Please design the lower closure of a turning filter screen. It also takes the drive from the shaft.

Its lowest face is z = 0 and rests at times on a bronze bearing flange, 24 across. The screen, a 316 tube 60 across, begins at z = 18; its end ring has a 50 bore, 8 deep. The shaft is 13.9 with a 5 mm cross hole at z = 6, for a spring pin 5 × 22. Fixed parts stand beside the screen from a radius of 31.5 outwards. After service a spring blade, its edge at radius 29.5, is pushed up past this piece onto the screen.

It carries 9 N·m, and 2.9 kN upwards if the screen blocks. No gap may pass a 0.25 mm grain. Yearly number: 1,500.

To weld cleanly to the screen, the piece is turned from 316 bar.

A hub 22 across and 12 long holds the cross pin at its middle, and the pin's 22 length ends flush. Above it is a solid disc 60 across. A 49.95 spigot, 8 long, enters the end ring, and disc and spigot together are 14 thick.

The bore is 14, reamed after welding. On a 13.9 shaft the gap can never exceed 0.1 on one side, finer than the grains to be stopped.

The disc's lower rim tapers from 60 to 58 across over 3 mm. Its radius there is 29, inside the blade's 29.5, so the blade rides up onto the screen without catching.

The part in OpenSCAD (millimetres):

```openscad
// Bottom end. The hub's thrust face lies on z = 0.

$fn = 96;

BREAK = 0.5;  // edge break on turned pieces
BORE = 14;
COLLAR_D = 22;
COLLAR_T = 12;
PIN_D = 5;
SCREEN_D = 60;
RING_BORE = 50;
RING_LENGTH = 8;
END_T = 6;
END_LEAD = 3;
SPIGOT_D = RING_BORE - 0.05;

shoulder = COLLAR_T + END_T;
top = shoulder + RING_LENGTH;

// A closed profile through [diameter, z] points, to be revolved about Z.
module half_section(points) {
    polygon([for (p = points) [p[0] / 2, p[1]]]);
}

module end() {
    rotate_extrude()
        half_section([
            [BORE, 0],
            [COLLAR_D - 2 * BREAK, 0],
            [COLLAR_D, BREAK],
            [COLLAR_D, COLLAR_T],
            [SCREEN_D - 2, COLLAR_T],
            [SCREEN_D, COLLAR_T + END_LEAD],
            [SCREEN_D, shoulder],
            [SPIGOT_D, shoulder],
            [SPIGOT_D, top - BREAK],
            [SPIGOT_D - BREAK, top],
            [BORE, top]
        ]);
}

module pin_hole() {
    translate([0, 0, COLLAR_T / 2])
        rotate([90, 0, 0])
            cylinder(d = PIN_D, h = 2 * COLLAR_D, center = true);
}

difference() {
    end();
    pin_hole();
}
```
